An X-ray analyser hangs upright on a robot's tool face, and this plate joins the two. It must come back to the same place after removal. The datum is the tool axis on the tool face, with y along the analyser's height.
- Tool face (ISO 9409-1-50-4-M6): recess Ø31.5 H7; four M6 threads, 8.5 deep, on Ø50 at 45, 135, 225 and 315°; Ø6 H7 dowel hole, 6.5 deep, at x −25. The tool body is Ø75.
- Analyser: 2.5 kg, its centre 50 mm from its mounting side. That side is flat, 78 × 184 mm, centred on the axis, with M5 threads 10 deep at x ±27, y ±68.
- The analyser's side stands no more than 15 mm off the tool face.
- Load: its weight, and stops at 3 g.
- Laboratory air, 0 to 50 °C.
- 2,500 a year.

The two screw patterns don't overlap, so a single flat plate can serve both: M6 screws in the middle go into the tool, and M5 screws at the corners come from behind into the analyser.

The analyser lies flat over the M6 heads, so these sink 7 mm and end 1 mm below the surface. With 5 mm left under them, the plate is 12 mm thick. The M5 heads sink 4 mm from the tool's side and may stand proud there, since they lie well outside the Ø75 body.

A spigot 3 mm high and Ø31.46 centres the plate, and a pressed 6 mm dowel sets its angle. Between the middle and the corner lugs the plate narrows to about 35 mm to save weight. Even if one neck took the analyser's weight and a 3 g stop together, 98 N at 56 mm from the plate's middle or 5.5 N m, it would see about 7 MPa.

The analyser has to come off before the M6 screws can be reached, and its M5 screws have 0.25 mm of play all round in their 5.5 mm holes. Placed by these alone, from one side of the holes to the other it could return 0.5 mm off, or turned by 0.4°. So three pressed 5 × 16 mm pins stand 5 mm above the plate's surface: two at x −41.5, y ±68 touch the analyser's long side, and one at x 0, y 94.5 touches its top. The plate is carried out to x −47 and y 100 round them. The analyser is pushed against all three while its screws are tightened, which brings it back to the same place.

I mill it from 6061-T6 flat bar, the spigot's side first, and anodise it.

CAD program (OpenSCAD, mm):

```openscad
// Adapter plate. z = 0 on the tool face.

$fn = 96;
eps = 0.01;

SLIP = 0.04;
DOWEL_FIT = 0.02;
BOLT_ANGLES = [45, 135, 225, 315];
TOOL_RECESS = 31.5;
TOOL_CIRCLE = 25;
TOOL_DOWEL = 6;
ADAPTER = 12;
ADAPTER_SIZE = [72, 156];
ADAPTER_LUG = 20;
ADAPTER_WAIST = 64;
ADAPTER_SPIGOT = 3;
BOLT_SINK = 7;
SCREW_SINK = 4;
ADAPTER_DOWEL_HOLE = TOOL_DOWEL - DOWEL_FIT;
ADAPTER_SCREWS = [for (y = [-27, 27], z = [-68, 68]) [y, z]];
ANALYSER_PINS = [[-41.5, -68], [-41.5, 68], [0, 94.5]];  // two touch the analyser's long side, one its top
PIN_HOLE = 5 - DOWEL_FIT;
PIN_LUG = 47;         // round the pins: the lugs' reach in -x,
PIN_TAB = [16, 100];  // the tab's width and its reach in y
M5_CLEARANCE = 5.5;
M5_HEAD = 9.5;
M6_CLEARANCE = 6.6;
M6_HEAD = 11;

function polar(r, angles) = [for (a = angles) r * [cos(a), sin(a)]];

function unit(v) = v / norm(v);

// The arc of radius r that rounds corner p between its neighbours a and b.
function corner(a, p, b, r) =
    let (
        u = unit(a - p),
        v = unit(b - p),
        half = acos(u * v) / 2,
        centre = p + unit(u + v) * r / sin(half),
        start = p + u * r / tan(half) - centre,
        from = atan2(start.y, start.x),
        sweep = (180 - 2 * half) * sign(v.x * u.y - v.y * u.x),
        steps = ceil($fn * abs(sweep) / 360)
    )
    [for (i = [0:steps]) centre + r * [cos(from + sweep * i / steps), sin(from + sweep * i / steps)]];

// A closed outline through (x, y, corner radius).
module outline(points) {
    n = len(points);
    xy = [for (p = points) [p[0], p[1]]];
    polygon([
        for (i = [0:n - 1])
            each corner(xy[(i + n - 1) % n], xy[i], xy[(i + 1) % n], points[i][2])
    ]);
}

module holes(points, d, bottom, top) {
    for (p = points)
        translate([p.x, p.y, bottom])
            cylinder(d = d, h = top - bottom);
}

// A waisted plate with a lug at each corner, as (x, y). The names y and z stand for half its width and half its height,
// before two lugs and a tab reach out round the pins.
module adapter_outline() {
    y = ADAPTER_SIZE[0] / 2;
    z = ADAPTER_SIZE[1] / 2;
    quarter = [
        [ADAPTER_WAIST / 2, 16, 28],
        [17, 32, 9],
        [22, z - ADAPTER_LUG, 9],
        [y, z - ADAPTER_LUG, 2],
        [y, z, 2]
    ];
    half = concat(
        [for (i = [len(quarter) - 1:-1:0]) [quarter[i][0], -quarter[i][1], quarter[i][2]]],
        quarter
    );
    side = PIN_TAB[0] / 2;
    end = PIN_TAB[1];
    tab = [[side, z, 9], [side, end, 2], [-side, end, 2], [-side, z, 9]];
    outline(concat(
        half,
        tab,
        [for (p = half) [p[0] == y ? -PIN_LUG : -p[0], -p[1], p[2]]]
    ));
}

// ISO 9409-1 centring
module spigot() {
    r = (TOOL_RECESS - SLIP) / 2;
    rotate_extrude()
        polygon([
            [0, -ADAPTER_SPIGOT],
            [r - 0.5, -ADAPTER_SPIGOT],
            [r, 0.5 - ADAPTER_SPIGOT],
            [r, 1],
            [0, 1]
        ]);
}

bolts = polar(TOOL_CIRCLE, BOLT_ANGLES);

difference() {
    union() {
        linear_extrude(ADAPTER) adapter_outline();
        spigot();
    }
    holes(bolts, M6_CLEARANCE, -eps, ADAPTER + eps);
    holes(bolts, M6_HEAD, ADAPTER - BOLT_SINK, ADAPTER + eps);
    holes([[-TOOL_CIRCLE, 0]], ADAPTER_DOWEL_HOLE, -eps, ADAPTER + eps);
    holes(ANALYSER_PINS, PIN_HOLE, -eps, ADAPTER + eps);
    holes(ADAPTER_SCREWS, M5_CLEARANCE, -eps, ADAPTER + eps);
    holes(ADAPTER_SCREWS, M5_HEAD, -eps, SCREW_SINK);
}
```
